Under each front side motor of a spraying drone hangs a bar with two nozzles. Design the upright that carries it.

Measure downward from the floor of the socket in the motor pod. That socket has a 22.2 mm bore, is 30 mm deep and is crossed by an M4 bolt at 18 mm. The nozzle bar's axis lies at 258 mm. The tee on the bar has a 22.2 mm seat that opens upward; its floor is at 241 mm and its M4 bolt at 233.5 mm, parallel to the upper one. A bleed valve's collar also grips around the tee there.

Bar, nozzles and valve weigh about 0.3 kg. A 3 g jolt can come from any side. Pesticide runs down the outside. The yearly need is 40,000.

Both seats are round and in line, so a straight tube does the job, and no tooling beyond a drill jig is needed.

It is 22 mm in diameter and 241 mm long, from one socket floor to the other. Two 4.2 mm holes go through both walls at 18 and 233.5 mm, in the same direction, for the M4 bolts.

The load is small: 0.3 kg at 3 g is 9 N. Over the full length that is 2.2 N m. A 1 mm wall has a section modulus of 331 mm³ and sees about 7 MPa, so the upper bolt hole is no danger. The thin wall keeps the weight at the arm's end low, at about 43 g.

6061-T6 is common tube stock. It needs anodising after drilling, so that the holes are protected from the spray too.

The part in CadQuery (millimetres):

```python
"""Front stem. It lies along x: x = 0 is its upper end, on the floor of the pod's socket, and +x points down."""

import cadquery as cq

NECK_FLOOR = -26
TEE_FLOOR = 17
STEM_D = 22
STEM_WALL = 1
STEM_SOCKET = 30
BAR_Z = -284
BAR_BOLT = 24.5
BOLT_HOLE_D = 4.2

length = NECK_FLOOR - BAR_Z - TEE_FLOOR
holes = [(x, 0) for x in (STEM_SOCKET - 12, NECK_FLOOR - BAR_Z - BAR_BOLT)]

# bolt holes along y, through both walls
bolts = cq.Workplane("XZ").pushPoints(holes).circle(BOLT_HOLE_D / 2).extrude(STEM_D, both=True)

result = (
    cq.Workplane("YZ")
    .circle(STEM_D / 2)
    .circle(STEM_D / 2 - STEM_WALL)
    .extrude(length)
    .cut(bolts)
)
```
